The index finger of a toy hand rolls about a pin along its length. Your part closes the front of the housing above and bears the pin's front end.

Measure from the pin's axis, on the housing's flat front face. The pin is 4 mm thick and stands 2.5 mm out of that face. Below it hangs a blade, 3.2 mm thick at the axis and 3.0 mm at its tip, 6.4 mm long and standing out 2.4 mm. The blade must be free from straight down to 20° toward the middle finger, and be stopped at both ends. The housing's face lies 13.5 to 25 mm above the axis, from 8.2 mm on the middle finger's side to 3.7 mm on the other. It offers a 1.8 mm pilot hole at 16.5 mm up and a ribbed 3 mm socket at 22.3 mm up, both within 0.1 mm of the axis's vertical. The rail that the housing slides on ends flush with this face, 4.3 to 6.2 mm toward the middle finger and 16.3 to 22.7 mm up. Your part must cover the rail's end, to keep the housing from sliding back.

The firmest grip loads the pin with about 65 N, up or down. Yearly need: 100,000.

One flat plate can do three jobs here: close the housing, bear the pin and limit the roll. It is moulded in ABS, 3 mm thick, and 5 mm around the pin. The hole is 4.25 mm at the front, enough play for the finger to be rolled by hand, and widens to 4.35 mm at the rear, so that the mould's core draws out.

Below the hole a fan-shaped opening, 3 mm deep from the rear, takes the blade. Its sides follow the blade at 0° and at 20°, so the plate itself is the stop and no further piece is needed.

The opening also takes away the hole's floor, and so a plate that is open in front, with a straight 4.25 mm hole, misses the downward load. The pin then sinks 0.2 mm, until the blade's tip stands on the strip under the opening. This strip spans 5.3 mm and is 1.4 mm high at its thinnest. Held at both ends, it bears 65 × 5.3 / 8 / (3 × 1.4² / 6) = 44 MPa before friction, while ABS yields at about 40 MPa. If the blade comes out 0.1 mm short, the pin sinks 0.26 mm instead, sits on the opening's two edges, 3.6 mm apart, and wedges each outward with about 65 N. On the side away from the middle finger only 1.58 mm of plate is left beside the hole. The thrust acts 1.4 mm below this neck, and the strip takes about a quarter of its moment: 0.75 × 65 × 1.4 / (3 × 1.58² / 6) = 55 MPa from the thrust alone. So a layer 2 mm thick lies across the front of the opening, pierced only by the pin's hole. This closed ring bears the pin both ways, at 65 / (4 × 2) = 8.1 MPa. Even if its narrow side, 1.36 mm wide, took the whole load, it would be pulled with only 65 / (1.36 × 2) = 24 MPa. The hole is at most 4.29 mm wide in this layer, so the pin sinks no more than (4.29 - 4) / 2 = 0.145 mm, and at either stop the blade stays clear of the strip.

A pin that stands 2.5 mm out of the housing would end short of the layer, and the downward load would still be missed. The pin's designer is therefore asked to let it stand 5 mm out, and the plate must not be made before the pin is lengthened. Ahead of the blade it then bends with 65 × (4 - 2.4) / (π × 4³ / 32) = 17 MPa, which ABS bears. The finger has to enter from a little over 5 mm behind its place, before the housing's rear is closed.

One tapping screw goes into the housing's pilot hole. A single screw would let the plate turn under side load, so a 3 mm peg, 2.8 mm long, presses into the socket 5.8 mm above it. A downward load acts 4 mm ahead of the housing, while the peg holds about 1.4 mm inside it, so the plate tips about the housing's lower edge, 3 mm below the screw. That pulls the screw with 65 × 5.4 / 3 = 117 N, only 117 / (π × 2.2 × 4.7) = 3.6 MPa on the ABS around its 4.7 mm of full thread. The peg stands on the flat rear face, where the mould parts. A low slotted disc decorates the front and is cut away round the screw's head.

The model, in FreeCAD:

```python
"""Index front plate.

The housing's front face is at Z = 0, with the housing toward +Z. The pin's axis is at X = -21.5, Y = -4.5; Y points up, and +X toward the middle finger.
"""

import math
import FreeCAD as App
import Part
from FreeCAD import Vector

PLAY = 0.25  # a moulded pin in its eye
PIN, SMALL_PIN = 4.0, 3.0
CLEAR = 2.5
HEAD_ROOM = 4.7
GIMBAL_AT = (33, 21.5, -4.5)
ROLL = 20
ROLL_BLADE = 1.6
HOUSING = (13.3, 25.2, 9, 20.5)
HOUSING_PEG, HOUSING_SCREW, END_PLATE = (21.6, 17.8), (21.4, 12), 3.0
FRONT_LAYER = 2.0  # bears the pin ahead of the blade's opening; the pin must be lengthened to stand END_PLATE + FRONT_LAYER out of the housing


def outline(*corners):
    """A flat face through corners (x, y, radius)."""
    points, bends = [Vector(x, y, 0) for x, y, radius in corners], []
    for k, (point, corner) in enumerate(zip(points, corners)):
        radius = corner[2]
        a = (points[k - 1] - point).normalize()
        b = (points[(k + 1) % len(points)] - point).normalize()
        half = a.getAngle(b) / 2
        reach = radius / math.tan(half)
        middle = point + (a + b).normalize() * (radius / math.sin(half) - radius)
        bends.append((point + a * reach, middle, point + b * reach))
    edges = []
    for (start, middle, end), following in zip(bends, bends[1:] + bends[:1]):
        edges.append(Part.Arc(start, middle, end).toShape())
        edges.append(Part.LineSegment(end, following[0]).toShape())
    return Part.Face(Part.Wire(edges))


def rect(x0, x1, y0, y1, radius):
    return outline((x0, y0, radius), (x1, y0, radius), (x1, y1, radius), (x0, y1, radius))


def bar(length, width):
    """A slot-shaped face along X, with its ends' centres length apart."""
    x, r = length / 2, width / 2
    return Part.Face(Part.Wire([
        Part.LineSegment(Vector(-x, -r, 0), Vector(x, -r, 0)).toShape(),
        Part.Arc(Vector(x, -r, 0), Vector(x + r, 0, 0), Vector(x, r, 0)).toShape(),
        Part.LineSegment(Vector(x, r, 0), Vector(-x, r, 0)).toShape(),
        Part.Arc(Vector(-x, r, 0), Vector(-x - r, 0, 0), Vector(-x, -r, 0)).toShape(),
    ]))


def slab(face, low, high):
    return face.translated(Vector(0, 0, low)).extrude(Vector(0, 0, high - low))


def rod(centre, d, low, high):
    return Part.makeCylinder(d / 2, high - low, Vector(*centre, low))


def peg(at, d, root, end):
    """A peg with a lead-in."""
    lead = end - 0.4
    tip = Part.makeCone(d / 2, d / 2 - 0.3, end - lead, Vector(*at, lead))
    return rod(at, d, root, lead).fuse(tip)


def gimbal_plate():
    """Closes one end of a housing, and bears the gimbal's pin. A screw holds it, and its peg, which points to +Z, keeps it from turning."""
    y0, y1, _, z1 = HOUSING
    axis = GIMBAL_AT[1:]
    low = axis[1] - 8.2
    plate = slab(outline((y0, z1, 1.5), (y1, z1, 2.5), (y1, low, 3), (y0 + 2, low, 3), (y0, 2, 4)), -END_PLATE, 0)

    centre = ((y0 + y1) / 2, 8)
    plate = plate.fuse(rod(centre, 10, -END_PLATE - 0.8, 0.1 - END_PLATE)).removeSplitter()
    slot = slab(bar(4.8, 1.4), -END_PLATE - 0.9, -END_PLATE)
    slot.rotate(Vector(0, 0, 0), Vector(0, 0, 1), -45)
    slot.translate(Vector(*centre, 0))
    plate = plate.cut(slot)
    plate = plate.cut(rod(HOUSING_SCREW, HEAD_ROOM, -END_PLATE - 1, -END_PLATE)).removeSplitter()

    # the layer that closes the opening in front; it is set in from the plate's edge, so that neither wall needs draft
    layer = slab(rect(y0 + 3, y1 - 0.2, low + 0.2, 0, 3), -END_PLATE - FRONT_LAYER, 0.1 - END_PLATE)
    plate = plate.fuse(layer).removeSplitter()
    half = ROLL_BLADE - 0.02
    for turn in (0, ROLL / 2, ROLL):
        blade = Part.makeBox(6.6, 2 * half, END_PLATE + 1, Vector(0, -half, -END_PLATE))
        blade.rotate(Vector(0, 0, 0), Vector(0, 0, 1), -90 - turn)
        blade.translate(Vector(*axis, 0))
        plate = plate.cut(blade)

    mouth, floor = 0.1, -END_PLATE - FRONT_LAYER - 0.1
    radius = (PIN + PLAY + 0.1) / 2
    narrow = radius - (mouth - floor) * math.tan(math.radians(0.6))
    plate = plate.cut(Part.makeCone(narrow, radius, mouth - floor, Vector(*axis, floor)))

    plate = plate.cut(rod(HOUSING_SCREW, CLEAR, -4, 1))
    return plate.fuse(peg(HOUSING_PEG, SMALL_PIN, 0, 2.8)).removeSplitter()


result = gimbal_plate().mirror(Vector(0, 0, 0), Vector(1, 0, 0))
Part.show(result)
```
